In a tensile tester's drive, one upright shaft turns two ball screws through two toothed belts, one going left and one going right. The belts run at different heights, 24 mm apart from middle to middle. Your part sits on the shaft between their pinions, holds them at that distance and stops either belt from climbing off towards the other.

The pinions are 18 mm wide and 30.7 mm across the tooth tips. The belts are 15 mm wide, and on the pinion their backs lie on a 34.1 mm circle. The shaft is 14 mm thick. A single 5 mm wide key runs through both pinions and the space between them, standing 2 mm above the shaft. An end screw clamps the whole stack lengthwise.

The shaft turns at up to 500 rpm in a dry, closed cabinet. The key drives the pinions directly. We need 150 a year.

The belts' spacing fixes the thickness: 24 mm less one pinion width of 18 mm is 6 mm.

I make the ring 38 mm in diameter, so that it is a flange for both belts as well as a spacer. It stands 38 - 34.1 = 3.9 mm over the belts' backs across the diameter, or almost 2 mm on each side. A ring no larger than the tooth tips would space the pinions but let the belts wander off.

The 14 mm bore has a keyway 5 mm wide and 2.3 mm deep. The key passes through here without a break, and a plain bore wouldn't go over it. The keyway clears the key's top by 0.3 mm.

It is turned from C45 and faced on both sides, because the end screw's clamping force passes through these faces and they must hold the pinions square. The keyway is broached, and the ring is blackened against rust.

CAD program (FreeCAD, mm):

```python
"""Pinion spacer."""

import FreeCAD as App
import Part
from FreeCAD import Vector

FACE_W = 18
PULLEY_H = 42
KEY_W = 5
KEYWAY_DEPTH = 2.3
LAY_D = 14
FLANGE_D = 38


def keyed_bore(d, z0, z1):
    """For a DIN 6885 key, 5 x 5, toward +x."""
    bore = Part.makeCylinder(d / 2, z1 - z0, Vector(0, 0, z0))
    keyway = Part.makeBox(d / 2 + KEYWAY_DEPTH, KEY_W, z1 - z0, Vector(0, -KEY_W / 2, z0))
    return bore.fuse(keyway)


height = PULLEY_H - 2 * FACE_W
spacer = Part.makeCylinder(FLANGE_D / 2, height)
result = spacer.cut(keyed_bore(LAY_D, 0, height)).removeSplitter()
Part.show(result)
```
